A ride-on truck has a folding platform hinged to its rear skirt, a 5 mm steel wall. The wall needs backing on the inside at both hinges.

- Datum: the corner where the skirt's inner face meets the underside of the horizontal drive plate. Both are weldable steel.
- The hinge pulls outward 105 mm below the plate. The platform's heel pushes inward 135 to 155 mm below it.
- Load: a 1,000 N rider on the far edge, 390 mm from the hinge. Over the 40 mm between pull and push that makes 9.8 kN, shared by two hinges.
- Room: 80 mm inward from the skirt; beyond that the drive unit turns.
- Floor dirt and water; painted with the chassis.
- 80 a year.

Each hinge puts a couple of 4.9 kN × 40 mm = 195 Nm into a thin wall, which would buckle in and out at those two heights. A rib on edge carries the couple up into the drive plate.

It is a flat laser-cut piece of 10 mm S235, welded along the skirt and under the plate. At 180 mm tall it reaches past the lowest push at 155 mm. It is 45 mm deep for the upper 90 mm, well inside the 80 mm allowed, then tapers to 15 mm at the foot, where little bending is left.

At the hinge's height it is still 40 mm deep: 195 Nm / 2,667 mm³ = 73 MPa, a third of yield, without counting the skirt's help. With no bends or holes, the same piece serves both sides.

The model, in build123d:

```python
"""Skirt rib, drawn lying flat: the origin is the corner of skirt and drive plate, x runs inward from the skirt and y up."""

from functools import cache
from build123d import *

X, Y, Z = Vector(1, 0, 0), Vector(0, 1, 0), Vector(0, 0, 1)
ADD = Mode.ADD
THICK = 10


def outline(corners, plane=Plane.XY):
    """A closed outline through corners (u, v) or (u, v, radius)."""
    with BuildSketch() as sketch:
        Polygon(*[c[:2] for c in corners], align=None)
        for u, v, radius in (c for c in corners if len(c) > 2):
            fillet(sketch.vertices().sort_by_distance((u, v, 0))[0], radius)
    return plane * sketch.sketch


def prism(corners, span, axis="z", mode=ADD):
    """Extrudes an outline, drawn in (x, y), (x, z) or (y, z), over a span of the third axis."""
    plane, way = {"z": (Plane.XY.offset(span[0]), Z), "y": (Plane.XZ.offset(-span[0]), Y), "x": (Plane.YZ.offset(span[0]), X)}[axis]
    extrude(outline(corners, plane), span[1] - span[0], dir=way, mode=mode)


@cache
def make_skirt_rib():  # backs a platform hinge
    with BuildPart() as part:
        prism([(0, 0), (0, -180), (15, -180), (45, -90), (45, 0)], (0, THICK))
    return part.part


result = make_skirt_rib()
```
